We need the lower half of a clamp that holds a drone's motor on its arm tube. The motor's mount sits on top of the tube, so its lift pulls upward through this part.

From the rotor's axis, with heights from the tube's axis: the tube is 40 mm across. The mount's underside is at +1 and has M4 threads at x = ±31 along the tube and y = ±25 across it, 8 mm deep in use, for M4 x 25 screws. Below, a 4 mm plate for the spray nozzle must bolt up against height -33, on M3 x 10 screws at x = ±20, y = ±16.

At full thrust the rotor lifts 200 N and twists the mount about its upright axis with 7.6 N m. It is hosed down daily. 1,800 a year.

Lift makes this a small bridge: 200 N over four screws is 50 N each, before clamping. Milled 6061-T6, anodised, gives an exact half bore, and that matters more here than strength.

The cap's top stops 1 mm below the tube's axis. With the mount's own 1 mm this leaves a 2 mm gap, so tightening always grips the tube. The saddle is 74 mm long, which gives the 7.6 N m a good lever. Its flanks are scalloped, and the screws sit in the ribs that remain.

The screw heads bear on a step at height -16, which puts 8 mm of an M4 x 25 into the mount. Between the steps a 41 mm wide spine runs under the tube, 3.5 mm thick at its thinnest, and clears the heads by 1 mm.

Four 8 mm posts reach down to -33 for the nozzle's plate. Their M3 holes stand 16 mm off the tube's centreline, where the metal above them is deeper.

The model, in CadQuery:

```python
"""Clamp cap."""

import cadquery as cq

CLEAR = {3: 3.4, 4: 4.5, 6: 6.6}  # clearance holes
TUBE_D = 40
POD_D = 104
SADDLE_L, SADDLE_W, SADDLE_WAIST, SADDLE_GAP = 74, 61, 47, 1
SCALLOPS, SCALLOP_PITCH, SCALLOP_W, SCALLOP_R = 3, 20, 11, 4.5
POD_SCREWS = [(x, y) for x in (-31, 31) for y in (-25, 25)]
CAP_STEP, CAP_SPINE, CAP_UNDER, CAP_POST, CAP_POST_D = 16, 40, 23.5, 33, 8
CAP_POSTS, CAP_TAP = [(x, y) for x in (-20, 20) for y in (-16, 16)], 8


def saddle(z, height):
    """Four ribs on each side of the tube."""
    plane = cq.Workplane("XY", origin=(0, 0, z))
    scallops = (
        plane.rarray(SCALLOP_PITCH, SADDLE_WAIST + 30, SCALLOPS, 2)
        .rect(SCALLOP_W, 30)
        .extrude(height)
        .edges("|Z")
        .fillet(SCALLOP_R)
    )
    return (
        plane.rect(SADDLE_L, SADDLE_W)
        .extrude(height)
        .edges("|Z")
        .fillet(4)
        .cut(scallops)
    )


spine = (
    cq.Workplane("XY", origin=(0, 0, -CAP_UNDER))
    .rect(SADDLE_L, CAP_SPINE + 1)
    .extrude(CAP_UNDER - CAP_STEP)
    .edges("|Z")
    .fillet(4)
)
posts = (
    cq.Workplane("XY", origin=(0, 0, -CAP_POST))
    .pushPoints(CAP_POSTS)
    .circle(CAP_POST_D / 2)
    .extrude(CAP_POST - CAP_UNDER)
)
tube = cq.Workplane("YZ").circle(TUBE_D / 2).extrude(POD_D / 2, both=True)

cap = (
    saddle(-CAP_STEP, CAP_STEP - SADDLE_GAP)
    .union(spine)
    .faces(">Z")
    .workplane(origin=(0, 0, 0))
    .pushPoints(POD_SCREWS)
    .hole(CLEAR[4])
    .union(posts)
    .faces("<Z")
    .workplane(origin=(0, 0, 0))
    .pushPoints(CAP_POSTS)
    .hole(3, CAP_TAP)
    .faces("<Z")
    .workplane(origin=(0, 0, 0))
    .pushPoints(CAP_POSTS)
    .hole(2.5, CAP_TAP + 3)
    .cut(tube)
)

result = cap
```
